- Red signal light on the right breast of a toy police robot. An LED shines through a 5 mm hole in the chest shell behind it.
- Datum: the centre of that hole; u points away from the robot's middle, v up, in mm.
- The shell is a curved ABS skin. It has two 2.4 mm through holes at (-3.8, -4.4) and (4.3, 4.3), each with a flat seat on the inside, 3.2 below the outer skin.
- Trim above ends on a line through (9.5, 6.4), (5.4, 9.1) and (-1.3, 11.2). Trim below and outside ends on a line through (10.4, 5), (6.5, 0.5), (3.7, -4.5) and (-3.6, -9.5).
- A round badge seat of 9.8 radius stands at (-13, 12.3). A raised rib toward the middle ends on a line through (-5.2, -10.5), (-10, -4) and (-8.8, 0.6).
- Children from five will poke, pry at and drop it. Indoor use.
- 100,000 a year.

The lens has to glow red, follow a curved chest and stay on when a child picks at it. I mould it in red PC: it is clear, and it stands knocks that would crack acrylic round its studs.

The outline fills the field between the trims and keeps a small gap to each. The back follows the skin 0.15 mm above it, so the lens does not rock on a high spot. The body reaches 2.4 mm above the skin, and a field set 1 mm in from the edge rises to 3.1 mm, which gives the lamp a faceted look without a second piece.

Two 2.2 mm studs pass through the shell's holes. They are moulded long, with the volume of a 4 mm head in the extra length, and a hot punch forms that head on the inner seat. No screw or adhesive shows through the clear plastic, and nothing can be undone from outside.

The part in CadQuery (millimetres):

```python
"""Red lens, in the robot's own axes: x to its left, y to its rear, z up.

The brief's datum, the centre of the lamp hole, lies at x = -13, z = 214: u = -13 - x, v = z - 214. The outside looks toward -y.
The lens is drawn as the blue one on the left breast, and mirrored at the end."""

import math
import cadquery as cq


def tan(degrees):
    return math.tan(math.radians(degrees))


def flip(points):
    return [(-u, v) for u, v in points]


def both(points):
    """An outline from its half."""
    return [*points, *flip(reversed(points))]


TRIM = 1.4  # caps, pads and panels
GAP = 0.15  # under a piece of trim
DRAFT = 0.75  # bosses, ribs and cut edges
SKIN_DRAFT = 2.5  # sculpted faces, at their parting
STAKE = dict(d=2.2, head=4, crown=3, high=1.3, seat=3.2)  # a stud under a piece of trim, heat staked so far under the shell's skin
CHEST_ROWS = [  # z, then (x, y) from the side to the middle
    (176.5, (30, -11), (23, -21), (13, -24), (4, -26)),
    (196, (29, -9), (23, -19), (13, -23.5), (4, -25.5)),
    (204, (33, -9), (26, -20), (13, -25), (4, -27.5)),
    (213, (39, -10), (30, -22), (14, -27.5), (4, -30)),
    (224, (42.5, -11), (34, -25), (16, -31), (4, -32)),
    (236, (41.5, -13), (33, -28), (17, -33), (4, -32.5)),
    (246, (40, -12), (31, -25), (17, -30.5), (4, -32)),
    (254, (38.5, -9), (30, -18), (17, -24), (4, -26)),
    (259, (38, -6), (30, -12), (17, -17), (4, -18)),
    (263, (37.5, -4), (30, -7), (17, -9), (4, -10))]
LENS = [(22.4, 219.2), (18.2, 222.5), (11.6, 224.2), (9.9, 218.6), (5, 214.4), (3.6, 210.2), (9.3, 205), (16.4, 209.8)]
LENS_PEGS = [(9.2, 209.6), (17.3, 218.3)]


def grown(points, by):
    """The polygon with every side moved outward."""
    turn = math.copysign(1, sum(a[0] * b[1] - b[0] * a[1] for a, b in zip(points, [*points[1:], points[0]])))
    out = []
    for a, p, b in zip([points[-1], *points], points, [*points[1:], points[0]]):
        m, n = (cq.Vector(q[1] - o[1], o[0] - q[0], 0).normalized() * turn for o, q in ((a, p), (p, b)))
        step = (m + n) * (by / (1 + m.dot(n)))
        out.append((p[0] + step.x, p[1] + step.y))
    return out


def ring(points, level, radius):
    """A closed outline at that level, its corners rounded over the given length."""
    corners = [cq.Vector(x, level, z) for x, z in points]
    bends = [
        [p + (q - p) * min(radius / (q - p).Length, 0.45) for q in (a, b)]
        for a, p, b in zip([corners[-1], *corners], corners, [*corners[1:], corners[0]])
    ]
    edges = []
    for p, (a, b), (c, _) in zip(corners, bends, [*bends[1:], bends[0]]):
        edges += [cq.Edge.makeBezier([a, p, b]), cq.Edge.makeLine(b, c)]
    return cq.Wire.assembleEdges(edges)


def slab(points, start, end, draft=DRAFT, radius=0.0):
    """A rib, pad or window: the outline at its start, growing by the draft toward its end."""
    far = grown(points, abs(end - start) * tan(draft))
    return cq.Solid.makeLoft([ring(points, start, radius), ring(far, end, radius)], True)


def even(rows):
    """Rows at even steps, on curves that pass through the given ones and never overshoot them."""
    steps = [math.hypot(b[0] - a[0], max(abs(v - u) for u, v in zip(a[1:], b[1:]))) for a, b in zip(rows, rows[1:])]
    rates = [[(v - u) / h for u, v in zip(a, b)] for a, b, h in zip(rows, rows[1:], steps)]
    slopes = [rates[0], *([2 * p * q / (p + q) if p * q > 0 else 0 for p, q in zip(a, b)] for a, b in zip(rates, rates[1:])), rates[-1]]
    out, count = [], 2 * len(rows) + 2
    for i in range(count):
        s, k = i * sum(steps) / (count - 1), 0
        while k < len(steps) - 1 and s > steps[k]:
            s, k = s - steps[k], k + 1
        t, h = s / steps[k], steps[k]
        out.append([
            (1 + 2 * t) * (1 - t) ** 2 * a + t * (1 - t) ** 2 * h * p + t * t * (3 - 2 * t) * b + t * t * (t - 1) * h * q
            for a, b, p, q in zip(rows[k], rows[k + 1], slopes[k], slopes[k + 1])
        ])
    return out


def table(off):
    """The rows moved out by "off" square to the skin."""
    rows = [(s, *both(corners)) for s, *corners in CHEST_ROWS]
    spans = [(s, min(u for u, _ in c), max(u for u, _ in c), max(-h for _, h in c)) for s, *c in rows]
    flat = []
    for k, (s, *corners) in enumerate(rows):
        a, b, (_, u0, u1, top) = spans[max(k - 1, 0)], spans[min(k + 1, len(spans) - 1)], spans[k]
        d0, d1, dh = (off * min(math.hypot(1, (b[i] - a[i]) / (b[0] - a[0])), 2.2) for i in (1, 2, 3))
        wide, high = max(1 + (d0 + d1) / (u1 - u0), 0.1), max(1 + dh / top, 0.1)
        flat.append([s, *(v for u, h in corners for v in ((u0 + u1 + d1 - d0) / 2 + (u - (u0 + u1) / 2) * wide, h * high))])
    flat[0][0] -= off
    flat[-1][0] += off
    return even(flat)


def section(row, lean, reach):
    """One smooth curve over the chest, closed along its parting."""
    s, corners = row[0], list(zip(row[1::2], row[2::2]))
    out = tan(SKIN_DRAFT)
    corners = [(corners[0][0] + out * abs(corners[0][1]), 0), *corners, (corners[-1][0] - out * abs(corners[-1][1]), 0)]

    def place(u, h):
        return cq.Vector(u, h, s - lean * h)

    poles = [place(*c) for c in corners]
    # a quadratic spline, span by span: the joints lie midway between its poles
    joints = [poles[0], *((p + q) * 0.5 for p, q in zip(poles[1:-2], poles[2:-1])), poles[-1]]
    curve = [cq.Edge.makeBezier([a, p, b]) for a, p, b in zip(joints, poles[1:-1], joints[1:])]
    base = [poles[-1], *([place(corners[k][0], reach) for k in (-1, 0)] if reach else []), poles[0]]
    return cq.Wire.assembleEdges([*curve, *(cq.Edge.makeLine(a, b) for a, b in zip(base, base[1:]))])


def chest(off=0.0, reach=0.0):
    """The body, grown by "off"; it reaches so far past its parting. Both end faces lean in, for draft."""
    rows = table(off)
    first, last = rows[0][0], rows[-1][0]
    return cq.Solid.makeLoft([section(r, tan(1.2) * (first + last - 2 * r[0]) / (last - first), reach) for r in rows])


def top(at):
    """The skin's height over a point."""
    x, z = at
    line = cq.Edge.makeLine(cq.Vector(x, -1, z), cq.Vector(x, -60, z))
    return min(v.Y for v in line.intersect(chest()).Vertices())


def patch(outline, inner, outer, start, radius):
    """The layer between two offsets of the skin, inside an outline."""
    return (
        cq.Workplane(obj=chest(outer))
        .intersect(cq.Workplane(obj=slab(outline, -start, -start - 50, -DRAFT, radius)))
        .cut(cq.Workplane(obj=chest(inner, 1.0)))
    )


def stake(at, root, seat, blank):
    """A stud whose end a hot punch forms into a head on its seat. blank: as moulded, with the head's volume in its length."""
    r, rim, crown, high = STAKE["d"] / 2, STAKE["head"] / 2, STAKE["crown"] / 2, STAKE["high"]
    tip = seat + high * ((rim ** 2 + rim * crown + crown ** 2) / (3 * r ** 2) if blank else 1)
    end = [(r - 0.04, tip - 0.3), (r - 0.3, tip)] if blank else [(rim, seat), (crown, tip)]
    return (
        cq.Workplane("XY", origin=(at[0], 0, at[1]))
        .polyline([(0, root), (r + 0.05, root), (r, seat), *end, (0, tip)])
        .close()
        .revolve(360, (0, 0, 0), (0, 1, 0))
    )


def make_blue_lens(blank=False):
    lens = patch(LENS, GAP, 2.4, 10, 0.8).union(patch(grown(LENS, -1), 1, 3.1, 10, 1))
    for at in LENS_PEGS:
        skin = top(at)
        lens = lens.union(stake(at, skin - (GAP + TRIM / 2), skin + STAKE["seat"], blank))
    return lens


blank = False  # as fitted, with the studs' heads formed; True gives the lens as moulded, with long studs
part = make_blue_lens(blank)

result = part.mirror("YZ")
```
